A prosthetic hand has a release button in its back cover. This part is what the user presses, and it works a small switch on the circuit board inside.

- The cover has a round 10 mm opening. Round it, the cover's inner face lies 2.4 mm in from the outside.
- The board's face lies 6.8 mm in from the outside; leave the last 2 mm for the switch.
- It must not stand proud of the cover, where it would be pressed by accident.
- It must return by itself and keep out splashes and dust.
- It is fitted from inside and must not fall out through the opening.
- Finger pressure only; daily use.
- 150 are needed a year.

Sealing, springing back and passing on the push can all be done by one piece of silicone, so I press the cap in a simple mould that parts at its flange.

The body is 10.4 mm across, so it sits 0.2 mm tight all round in the 10 mm opening and seals there. A flange 13 mm across and 0.8 mm thick lies against the cover's inner face and stops the cap from coming out. The pressing face stays 0.3 mm below the outside.

The finger pushes the other way, off that seat. Fitted dry, the cap is held there only by the tight fit, and the board lies 3.5 mm behind the flange, so a firm press can push the cap in and open the seal. I therefore have the flange glued to the cover's inner face all round with a film of silicone adhesive. Both faces are degreased first, and the adhesive cures overnight before the cover is fitted. The film is 0.1 mm thick, and the flange is set back by as much, so that the stem doesn't press on the switch at rest.

Behind the pressing face the cap is hollow. A skin 0.8 mm thick bends under the finger, and a stem in its middle reaches 4.8 mm in, where the switch begins. The stem tapers from 3.4 to 3 mm, so it leaves the mould easily.

CAD program (CadQuery, mm):

```python
"""Button cap."""

import cadquery as cq

WALL = 2
BUTTON_D = 10
BUTTON_FLANGE = (13, 0.8)
BUTTON_STEM = (3, 4.8)
BUTTON_SEAT, BUTTON_SQUEEZE = WALL + 0.4, 0.4
BUTTON_GLUE = 0.1  # film of silicone adhesive between the flange and the cover's inner face

r, (flange_d, flange_t), (stem_d, stem_top), seat = (BUTTON_D + BUTTON_SQUEEZE) / 2, BUTTON_FLANGE, BUTTON_STEM, BUTTON_SEAT + BUTTON_GLUE
cap = (
    cq.Workplane("XZ")
    .polyline([(0, 0.3), (r, 0.3), (r, seat), (flange_d / 2, seat), (flange_d / 2, seat + flange_t), (r - 1, seat + flange_t),
               (r - 1.1, 1.1), (stem_d / 2 + 0.2, 1.1), (stem_d / 2, stem_top), (0, stem_top)])
    .close()
    .revolve(360, (0, 0, 0), (0, 1, 0))
    # outer rim of the button face
    .faces("<Z").edges("%CIRCLE").fillet(0.6)
    # both sides of the groove floor around the stem
    .edges(cq.selectors.BoxSelector((-r, -r, 1.0), (r, r, 1.2), boundingbox=True)).fillet(0.5)
)

result = cap
```
